Five leads, each 2.4 mm across, come out of the hollow end of a standing steel axle on an indoor vehicle. The part must close that end against mop water and keep a tug on the leads from reaching the joints inside. Measured inward from the end face, the axle has a 10 mm bore, 8 mm deep, with a groove 11 mm across from 3.5 to 5.5 mm; the end face is 14.4 mm across, or 13.7 mm over a flat on one side. It works from -20 to +50 °C, and 6,000 are needed a year.

A soft plug can seal the bore and all five leads at once. EPDM stays flexible at -20 °C and stands water. The plug is 10.4 mm across in a 10 mm bore, and this squeeze also closes its 2.4 mm holes on the leads.

A bead of 11 mm springs into the groove, so the plug stays in without glue. The nose narrows to 9.4 mm to start it, and stops 1 mm short of the bore's floor. A flange, 13.2 mm across and 2 mm thick, rests on the axle's end and sets the depth. Behind it a tail tapers to 10 mm over 8 mm and holds the leads straight where they leave.

The boot alone can't keep a tug from the joints. In rubber with a modulus of about 4 MPa, the 4% squeeze presses on each lead with some 0.3 MPa over about 4 mm of its length: 0.3 × π × 2.4 × 4 = 9 N. With a friction of 0.5 the lead slides at about 5 N, and a hand easily pulls 50 N. A tighter grip wouldn't help, as the lead would then pull the boot's low bead out of its groove. So I ask the vehicle's designer for a clip on the block that holds the axle. It clamps the five leads side by side, 12 mm wide, within 30 mm of the tail, and holds at least 50 N on each. About 3 mm of slack between clip and tail keeps the pull off the boot. Without this clip the need is missed.

The holes lie on a 5.2 mm circle, 72° apart, with about 0.65 mm of rubber between them. The mould parts at the flange, and the low bead strips out of its half.

The part in build123d (millimetres):

```python
"""Cable boot. Squeezed in the axle's end, it seals and lightly grips each lead; its bead sits in a groove. A clip on the vehicle takes any tug."""

from math import cos, radians, sin
from build123d import *

BOOT_D = 10
BOOT_DEPTH = 8
BOOT_L = 10
BOOT_SQUEEZE, BEAD_D, BEAD_Z, BEAD_W, LEAD_D, LEAD_CIRCLE_R = 0.4, 11, 3.5, 2, 2.4, 2.6


def polar(r, angle):
    return r * cos(radians(angle)), r * sin(radians(angle))


def outline(points, plane=Plane.XZ):
    """A face through corners (a, b), or (a, b, radius) where a corner is rounded."""
    with BuildSketch(plane) as face:
        Polygon(*[p[:2] for p in points], align=None)
        for a, b, radius in (p for p in points if len(p) == 3):
            fillet(face.vertices().sort_by_distance((a, b, 0))[0], radius)
    return face.sketch


def turned(points):
    """The solid that a half section (radius, z) sweeps about z."""
    with BuildPart() as solid:
        revolve(outline(points), Axis.Z)
    return solid.part


BOOT_HOLES = [polar(LEAD_CIRCLE_R, 18 + 72 * k) for k in range(5)]

r, bead = (BOOT_D + BOOT_SQUEEZE) / 2, BEAD_D / 2
with BuildPart() as boot:
    add(turned([(0, BOOT_DEPTH - 1), (r - 0.5, BOOT_DEPTH - 1), (r, BEAD_Z + BEAD_W), (bead, BEAD_Z + 0.8), (bead, BEAD_Z + 0.3), (r, BEAD_Z), (r, 0),
                (6.6, 0), (6.5, -2), (5, -BOOT_L), (0, -BOOT_L)]))
    with Locations(*BOOT_HOLES):
        Hole(LEAD_D / 2)

result = boot.part
```
